The vacuum valves of the station are built on a steel plate at the bench, and the finished plate is then hung under the frame's rear top rail. I need the piece on the rail that it hangs from.

The rail is a steel tube 60 deep and 40 high with 2 mm walls and 4 mm corner radii, part of a welded frame. Measure down from its underside and forward from its rear face. The valve plate is 228 mm wide and 2 thick. Its back is 4 mm forward and its top edge 2 mm down. It has three holes for M4, 80 mm apart and 11 mm down.

With valves and reservoir it weighs 2.6 kg. It must come off from the front for service, with no nut to hold behind it. The back of the plate is free for 70 mm below the rail, and there are 25 mm of air behind. One a station, so 40 a year.

The valve plate hangs upright below the rail, and the rail's 2 mm wall would give an M4 screw fewer than three turns. So I weld a strip of S235 under the rail and put the threads in that.

It is 4 mm thick. That fills the space from the valve plate's back to the line of the rail's rear face, and gives each M4 one diameter of thread, more than five turns. The load is small: 2.6 x 9.81 = 26 N on three screws.

The strip is as wide as the valve plate, 228 mm, and 22 high, which puts the holes midway at 11 mm. Its top edge lies under the tube's rounded corner, and the groove this leaves at the back takes the weld.

It is a plain rectangle, laser cut, then drilled and tapped. The threads are masked when the frame is powder coated, so the screws still run in from the front.

The part in FreeCAD (millimetres):

```python
"""Valve plate tab.

y = 0 is the rail's underside, y up; z = 0 is the valve plate's back, 4 forward of the rail's rear face, z to the rear.
"""

import FreeCAD as App
import Part
from FreeCAD import Vector

VALVE_TAB_T = 4
VALVE_PLATE = (228, 205)
VALVE_PLATE_SCREWS = [(x, -11) for x in (-80, 0, 80)]
SCREW_D = 4

part = Part.makeBox(VALVE_PLATE[0], 22, VALVE_TAB_T, Vector(-VALVE_PLATE[0] / 2, -22, 0))

# Tapped holes, right through the tab
holes = [Part.makeCylinder(SCREW_D / 2, VALVE_TAB_T + 2, Vector(x, y, -1)) for x, y in VALVE_PLATE_SCREWS]

result = part.cut(holes)
Part.show(result)
```
